- Clean air comes down through a hole in a sweeping robot's steel floor plate. This part must turn it rearward, as a jet into the dirt bin's mouth.
- Datum: the hole's centre on the plate's underside. The hole is 36 long (fore and aft) and 24 wide.
- The mouth's frame begins 31 behind the datum. Its opening reaches up to the plate, and its outer side edge is 21 outboard.
- Inboard and below, litter is thrown past toward the mouth: hang down no more than 20, and reach no more than 25 inboard.
- Free room ahead: 29. There an M4 clinch nut, 8 across, hangs 2 below the plate, and its screw's end 4; their centre is 33 ahead and 13 outboard.
- Loads: light air pressure, and knocks from flying litter.
- Dust and grit; needed 100 times a year.

The plate already makes a roof, so what is missing is a scoop with a floor, two sides and a front, open at the rear. It is one laser-cut blank of 1.5 mm DC01 with three flanges folded up, welded to the plate's underside. Soft thin sheet folds easily into so small a tray, and still stands up to litter.

The scoop is 40 mm wide and 16 mm deep outside, within the 20 mm allowed. It starts 25 mm ahead of the hole's centre, so the whole hole opens into it, and ends flush with the mouth's frame. Its outer side stays 1 mm inside the mouth's edge, and the jet meets no step. Its front stays 4 mm clear of the nut.

The outlet is 37 × 14.5 = 536 mm², smaller than the hole's 860 mm², so the air speeds up as it leaves. The front flange is narrower than the gap between the sides, which lets all three fold without touching. This leaves a slot 2.8 mm wide at each front corner, together about 80 mm² or 15% of the outlet, through which air would escape under the robot instead of into the bin. So both slots are filled with polyurethane seam sealer over their full height once the scoop is welded on and painted. The sealer laps onto the faces of both flanges, as the sheet's 1.5 mm edges alone would give it little hold against flying litter.

The model, in build123d:

```python
"""Air guide. A scoop under the floor, open toward the mouth: the returned air leaves it as a jet into the bin.

The hole's centre on the plate's underside is at (-129, 0, 112); -x is ahead, -y outboard and +z up.
"""

import math
from build123d import *

SKIN_T = 1.5
PLATE_T = 3
FLOOR_Z = 112
MOUTH_X = -95
GUIDE_X, GUIDE_Y, GUIDE_Z = -154, 20, 96  # a scoop beside the litter's path turns the returned air into a top corner of the mouth


def shape(points):
    """A polygon that faces up, whichever way round its corners are given."""
    area = sum(a[0] * b[1] - b[0] * a[1] for a, b in zip(points, [*points[1:], points[0]]))
    with BuildSketch() as flat:
        Polygon(*(points if area > 0 else points[::-1]), align=None)
    return flat.sketch


def corners(sketch, *points):
    return [min(sketch.vertices(), key=lambda v: math.dist((v.X, v.Y), p)) for p in points]


def folded(points, t):
    """Section of a folded sheet: the points run along one face, and the metal lies to their left."""
    ways = [(Vector(*b) - Vector(*a)).normalized() for a, b in zip(points, points[1:])]
    lefts = [Vector(-w.Y, w.X) for w in ways]
    mitres = [lefts[0], *((a + b) / (1 + a.dot(b)) for a, b in zip(lefts, lefts[1:])), lefts[-1]]
    others = [(p[0] + t * m.X, p[1] + t * m.Y) for p, m in zip(points, mitres)]
    with BuildSketch() as section:
        add(shape([*points, *others[::-1]]))
        for k in range(1, len(points) - 1):
            inside, outside = (others[k], points[k]) if ways[k - 1].cross(ways[k]).Z > 0 else (points[k], others[k])
            fillet(corners(section, inside), t)
            fillet(corners(section, outside), 2 * t)
    return section.sketch


rear = MOUTH_X - PLATE_T
with BuildPart() as guide:
    with BuildSketch(Plane.YZ.offset(rear)):
        add(folded([(-GUIDE_Y, FLOOR_Z), (-GUIDE_Y, GUIDE_Z), (GUIDE_Y, GUIDE_Z), (GUIDE_Y, FLOOR_Z)], SKIN_T))
    extrude(amount=GUIDE_X + 2 * SKIN_T + 0.5 - rear)
    with BuildSketch(Plane.XZ):
        add(folded([(GUIDE_X, FLOOR_Z), (GUIDE_X, GUIDE_Z), (rear, GUIDE_Z)], SKIN_T))
    extrude(amount=GUIDE_Y - 2 * SKIN_T - 0.5, both=True)  # seam sealer, left out here, fills the slots at the front corners

result = guide.part
```
